The lower electrode arm of a spot welder sits in a brass holder, which this part fixes to the cabinet. Datum: the arm's axis, through the middle of the part's front face.

- The holder, with a 4 mm insulating plate behind it, bears on the front face. Four M8 screws on a 48 mm square come from the rear.
- The holder is live at up to 3 V. Its screws wear insulating sleeves of 11.5 mm outside diameter and must stay off the steel.
- Two steel cleats in the cabinet touch the same front face. Each has two M10 threads, 78 mm to the side of the axis and 25 mm above and below it.
- The cabinet's rails are 210 mm apart.
- The arm loads the joint with 1,500 N downward, 292 mm in front of the face.
- It must come out with the holder for service. 300 a year.

The load tips the holder forward with 1,500 N × 292 mm = 438 Nm. The holder grips the part in the middle and the cleats hold it at the sides, so each half is twisted with 219 Nm. In S235 flat bar, 80 × 12 mm, that gives a shear stress of about 95 MPa, counting only the 56 mm of height left at the holes.

The bar is 184 mm long. It reaches 14 mm beyond the outer screws and leaves 13 mm to each rail, so it can be moved in and out with the holder already attached.

All eight holes are 12 mm, so one drill does them. Four take the insulating sleeves with 0.25 mm all round. The other four give M10 screws 2 mm of play, to line up the arm. The bar is sawn, drilled and powder-coated on its own, as it is screwed in and not welded.

The model, in CadQuery:

```python
"""Holder bracket."""

import cadquery as cq

PLATE_H, PLATE_T = 80, 12
BRACKET_W = 184
BRACKET_SCREW_X = 78
BRACKET_SCREW_PITCH = 50
HOLDER_PITCH = 48
HOLDER_SCREWS = [(x * HOLDER_PITCH / 2, z * HOLDER_PITCH / 2) for x in (-1, 1) for z in (-1, 1)]

BRACKET_SCREWS = [(x * BRACKET_SCREW_X, z * BRACKET_SCREW_PITCH / 2) for x in (-1, 1) for z in (-1, 1)]
length = BRACKET_W
height = PLATE_H
t = PLATE_T
bores = {12: HOLDER_SCREWS + BRACKET_SCREWS}

result = cq.Workplane("XY").box(length, height, t, centered=(True, True, False))
for d, points in bores.items():
    result = result.faces(">Z").workplane(origin=(0, 0, t)).pushPoints(points).hole(d)
```
